- What it does: gives a remote its keys and closes contacts on the board below. Datum: the board's upper face is z = 0; x and y from the middle of the case; mm.
- Case front: inner face z 1.6, outer face z 3.4; 35.8 wide inside.
- Its openings: seven of 11.2 at (±9.5, 61.4), (±9.5, 12.7), (±9.5, -8.6), (0, 2.1); one of 32.2 at (0, 37.3) for a four-way ring with an OK key in its middle.
- Contact combs on the board: one under each key, one under OK, and four at 11.7 from the ring's centre.
- Two bosses, 4.5 across where they meet the sheet, pass through at (0, 61.4) and (0, -8.6).
- The board runs from y -15.6 to 73; the diode's end above y 69 stays free.
- Wanted: a light press, about 1 N, that can be felt; wet fingers.
- Yearly need: 100,000.

Wet fingers and a soft press both point to a single sheet of silicone: it has no gaps between the keys, and its own skirts are the springs. It is pressed in one mould.

The sheet is 1.6 mm thick and fills the space between board and case, so it is held without fasteners. Round each key it thins to a web 0.4 mm thick and 1.2 mm wide, which bends when the key is pressed. I estimate about 1 N; samples must confirm it.

The sheet's underside has grooves 2 mm wide and 0.3 mm deep, which let the air out from under the keys. Without them, where the sheet seals on the board, a press of 0.5 mm would squeeze the 150 mm³ of air under a round key by about 55 mm³, which adds up to 6 N. Two grooves run up the sheet at x ±9.5, from its lower edge through the pockets of the paired keys and the ring; a third crosses between them through the pocket of the single key.

Under the keys stand twelve 4 mm studs, 0.5 mm above the board, to carry the carbon contacts. Seven serve the round keys, one the OK key and four the ring, so the ring closes the side that is pressed.

A 1 mm groove separates the OK key from the ring, and only the thin web joins them. The keys end at z 4.4, 1 mm above the case, with edges rounded to 0.5 mm.

The model, in CadQuery:

```python
"""Keypad. Keys on thin skirts, each with a carbon contact under it.

Here z = 0 is the outer face of the remote's back; the board's upper face, the brief's datum, is at z 12.6.
"""

import math
import cadquery as cq

DRAFT = 1.0
BOARD_T = 1.6
REMOTE_T = 16
REMOTE_WALL = 1.8
KEY_D, KEY_X, KEY_TOP, RING_KEY_Y, RING_KEY_D, OK_KEY_D = 10.6, 9.5, 17, 37.3, 31.6, 14.2
KEYS = [(s * KEY_X, y) for y in (61.4, 12.7, -8.6) for s in (-1, 1)] + [(0, 2.1)]
KEY_WEB_T, KEY_WEB_W, KEY_TRAVEL = 0.4, 1.2, 0.5  # about 1 N a key
VENT_W, VENT_H = 2, 0.3  # grooves that let the air out from under the keys
ARROW_R = 11.7
REMOTE_BOARD_Z, REMOTE_BOARD_Y, KEYPAD_TOP_Y, REMOTE_INNER_W = 11, (-15.6, 73), 68.8, 35
REMOTE_SCREWS = [(0, 61.4), (0, -8.6)]
SMALL_BOSS_D = 4.2


def lean(height, draft=DRAFT):
    """What a wall of that height gains by its draft."""
    return abs(height) * math.tan(math.radians(draft))


def post(points, d, root, tip):
    """At each point, a drafted boss or core pin that is d across at its tip."""
    cone = cq.Solid.makeCone(
        d / 2 + lean(tip - root),
        d / 2,
        abs(tip - root),
        pnt=cq.Vector(0, 0, root),
        dir=cq.Vector(0, 0, 1 if tip > root else -1),
    )
    return cq.Workplane("XY").pushPoints(points).eachpoint(lambda loc: cone.moved(loc))


def pin(points, d, z0, z1):
    """At each point, a straight pin or hole."""
    return cq.Workplane("XY").workplane(offset=z0).pushPoints(points).circle(d / 2).extrude(z1 - z0)


def polar(r, angle, centre=(0, 0)):
    return (centre[0] + r * math.cos(math.radians(angle)), centre[1] + r * math.sin(math.radians(angle)))


KEYPAD_Z = REMOTE_BOARD_Z + BOARD_T
REMOTE_CEILING = REMOTE_T - REMOTE_WALL
RING_KEY = [(0, RING_KEY_Y)]
CONTACT_SPOTS = KEYS + RING_KEY + [polar(ARROW_R, 90 * k, (0, RING_KEY_Y)) for k in range(4)]

hollow = REMOTE_CEILING - KEY_WEB_T
part = (
    cq.Workplane("XY", origin=(0, (KEYPAD_TOP_Y + REMOTE_BOARD_Y[0]) / 2, KEYPAD_Z))
    .rect(REMOTE_INNER_W, KEYPAD_TOP_Y - REMOTE_BOARD_Y[0])
    .extrude(REMOTE_CEILING - KEYPAD_Z)
    .edges("|Z")
    .fillet(1.5)
    .union(post(KEYS, KEY_D, REMOTE_CEILING, KEY_TOP))
    .union(post(RING_KEY, RING_KEY_D, REMOTE_CEILING, KEY_TOP))
    .cut(post(RING_KEY, OK_KEY_D + 2, KEY_TOP, REMOTE_CEILING))
    .union(post(RING_KEY, OK_KEY_D, REMOTE_CEILING, KEY_TOP))
    .faces(">Z")
    .edges()
    .fillet(0.5)
    .cut(pin(KEYS, KEY_D + 2 * KEY_WEB_W, KEYPAD_Z, hollow))
    .cut(pin(RING_KEY, RING_KEY_D + 2 * KEY_WEB_W, KEYPAD_Z, hollow))
    .union(pin(CONTACT_SPOTS, 4, KEYPAD_Z + KEY_TRAVEL, hollow))
    .cut(pin(REMOTE_SCREWS, SMALL_BOSS_D + 0.5, KEYPAD_Z, REMOTE_CEILING))
)

# vents from pocket to pocket and out at the lower edge; they pass below the studs
vent_y0, vent_y1 = REMOTE_BOARD_Y[0] - 1, KEYS[0][1]
long_vents = (
    cq.Workplane("XY", origin=(0, 0, KEYPAD_Z))
    .pushPoints([(s * KEY_X, (vent_y0 + vent_y1) / 2) for s in (-1, 1)])
    .rect(VENT_W, vent_y1 - vent_y0)
    .extrude(VENT_H)
)
cross_vent = (
    cq.Workplane("XY", origin=(0, 0, KEYPAD_Z))
    .pushPoints([KEYS[-1]])
    .rect(2 * KEY_X, VENT_W)
    .extrude(VENT_H)
)

result = part.cut(long_vents).cut(cross_vent)
```
